On top of a drone's upper plate, a filming camera plugs into an XT30 socket. This part holds that socket upright beside a web of the plate.

Datum: the web's top face, on its centre line; x along the web, y aft, mm. The web is 9 wide and 3 thick, and mustn't be drilled. Ahead of it is an opening. The socket's body is 10.2 x 5.2 x 8 high, with one end's corners cut off by 1. Each broad side has a recess 5 wide, 0.5 deep and 3.5 high, starting 1 above the base. Two solder joints, 4.2 across when sleeved, stand 5 apart below it.

The socket is soldered first and then fitted, and must come out again. Pulling the plug takes 25 N. A propeller turns about 17 below the plate, so the leads must turn aft, under the web. We need 120 a year, for outdoor use, and can't make rubber-like parts.

With no holes allowed, the holder is a saddle, 21 mm long, that two cable ties draw down onto the web. Grooves 1 mm deep keep the ties from sliding.

The socket drops leads first into a pocket ahead of the web. Two things hold it: a 2.5 mm floor takes the push of plugging in, and a barb in the socket's recess takes the 25 N pull. The floor is slotted for the sleeved joints and open toward the web, so the leads turn aft.

The barb sits on a tongue 4.5 mm wide and 0.8 mm thick, which bends 0.45 mm as the socket passes. Over 4.45 mm of length that strains it by 1.5 x 0.8 x 0.45 / 4.45² = 2.7%, which PA12 bears. Drawing the tongue's tip aft frees the socket. It is printed on its side, so that the tongue bends along the layers and not across them.

The part in FreeCAD (millimetres):

```python
"""Outlet holder. A saddle on the web with a pocket ahead of it; origin on the web's top face. The socket is soldered and sleeved outside,
and clicks in leads first: the floor takes the plug's push, and a barb in its grip the pull. Drawing the tongue's tip aft frees it."""

import FreeCAD as App
import Part
from FreeCAD import Vector

HUB = (89.5, 70)
BAY_R = 65.5
WEB_HALF = HUB[1] - BAY_R
SNUG = 0.3
LEAD_IN = 0.4
SADDLE_LENGTH = 21
SADDLE_HEIGHT = 3.5
SADDLE_R = 2.5
HOLDER_WALL, HOLDER_DROP, HOLDER_FLOOR, HOLDER_R = 1.5, 6.5, 2.5, 2
XT30_BODY = (10.2, 5.2, 8)
XT30_PITCH = 5
XT30_KEY = 1
XT30_GRIP_Z = 1
XT30_Y = -WEB_HALF - HOLDER_WALL - XT30_BODY[1] / 2
XT30_Z = HOLDER_FLOOR - HOLDER_DROP
JOINT_D = 4.2  # passes a solder joint in its heat-shrink sleeve
TONGUE_WIDTH, TONGUE, TONGUE_ROOF, TONGUE_SLIT = 4.5, 0.8, 1.5, 0.6
BARB, BARB_LAND, BARB_RAMP = 0.6, 0.4, 1.6
TIE_WIDTH = 2.5
TIE = 1
TIE_X = 8
EPS = 0.001


def polygon(points):
    return Part.Face(Part.makePolygon(points + points[:1]))


def keyed(width, height, key):
    """The section of an XT plug: the minus side has its corners cut off."""
    x, y = width / 2, height / 2
    return polygon([Vector(key - x, -y), Vector(x, -y), Vector(x, y), Vector(key - x, y), Vector(-x, y - key), Vector(-x, key - y)])


def saddle(x, length, drop=0, inset=0):
    """Across the web: the saddle's round back, or the floor of a tie's groove that lies drop below it and inset from its sides."""
    half, height = WEB_HALF - inset, SADDLE_HEIGHT - drop
    box = Part.makeBox(length, 2 * half, height, Vector(x - length / 2, -half, 0))
    edges = [e for e in box.Edges
             if e.CenterOfMass.z > height - EPS and abs(e.CenterOfMass.y) > half - EPS]
    return box.makeFillet(SADDLE_R - drop, edges)


width, depth = (size + 2 * HOLDER_WALL for size in XT30_BODY[:2])
pocket = keyed(XT30_BODY[0] + SNUG, XT30_BODY[1] + SNUG, XT30_KEY)
wall, root, catch = XT30_Y + (XT30_BODY[1] + SNUG) / 2, SADDLE_HEIGHT - TONGUE_ROOF, XT30_Z + XT30_GRIP_Z + SNUG / 2

holder = saddle(0, SADDLE_LENGTH)
for s in (1, -1):
    groove = saddle(s * TIE_X, TIE_WIDTH + SNUG).cut(saddle(s * TIE_X, TIE_WIDTH + SNUG, TIE, SNUG))
    holder = holder.cut(groove)

front = XT30_Y - depth / 2
block = Part.makeBox(width, depth, HOLDER_DROP + SADDLE_HEIGHT, Vector(-width / 2, front, -HOLDER_DROP))
block = block.makeFillet(HOLDER_R, [e for e in block.Edges
                                    if e.CenterOfMass.y < front + EPS and abs(e.CenterOfMass.x) > width / 2 - EPS])
bridge = Part.makeBox(width, WEB_HALF, SADDLE_HEIGHT, Vector(-width / 2, -WEB_HALF, 0))
holder = holder.fuse([block, bridge]).removeSplitter()

holder = holder.cut(pocket.translated(Vector(0, XT30_Y, XT30_Z)).extrude(Vector(0, 0, XT30_BODY[2])))
rim = [e for e in holder.Edges
       if e.CenterOfMass.z > SADDLE_HEIGHT - EPS
       and abs(e.CenterOfMass.x) < (XT30_BODY[0] + SNUG) / 2 + EPS
       and abs(e.CenterOfMass.y - XT30_Y) < (XT30_BODY[1] + SNUG) / 2 + EPS]
holder = holder.makeChamfer(LEAD_IN, rim)

# the joints' way through the floor, open aft
c, r = XT30_PITCH / 2, JOINT_D / 2
d = r * 0.5 ** 0.5
a, b = Vector(-c - r, XT30_Y, XT30_Z), Vector(-c, XT30_Y - r, XT30_Z)
e, f = Vector(c, XT30_Y - r, XT30_Z), Vector(c + r, XT30_Y, XT30_Z)
g, h = Vector(c + r, XT30_Y + depth, XT30_Z), Vector(-c - r, XT30_Y + depth, XT30_Z)
joints = Part.Wire([
    Part.Arc(a, Vector(-c - d, XT30_Y - d, XT30_Z), b).toShape(),
    Part.LineSegment(b, e).toShape(),
    Part.Arc(e, Vector(c + d, XT30_Y - d, XT30_Z), f).toShape(),
    Part.LineSegment(f, g).toShape(),
    Part.LineSegment(g, h).toShape(),
    Part.LineSegment(h, a).toShape(),
])
holder = holder.cut(Part.Face(joints).extrude(Vector(0, 0, -HOLDER_FLOOR)))

slot_width = TONGUE_WIDTH + 2 * TONGUE_SLIT
holder = holder.cut(Part.makeBox(slot_width, -WEB_HALF - wall, root - XT30_Z, Vector(-slot_width / 2, wall, XT30_Z)))

tip = XT30_Z - HOLDER_FLOOR / 2
tongue = polygon([Vector(-TONGUE_WIDTH / 2, y, z) for y, z in (
    (wall, tip), (wall + TONGUE, tip), (wall + TONGUE, root), (wall, root), (wall, catch + BARB_LAND + BARB_RAMP),
    (wall - BARB, catch + BARB_LAND), (wall - BARB, catch), (wall, catch))])
holder = holder.fuse(tongue.extrude(Vector(TONGUE_WIDTH, 0, 0))).removeSplitter()

result = holder
Part.show(result)
```
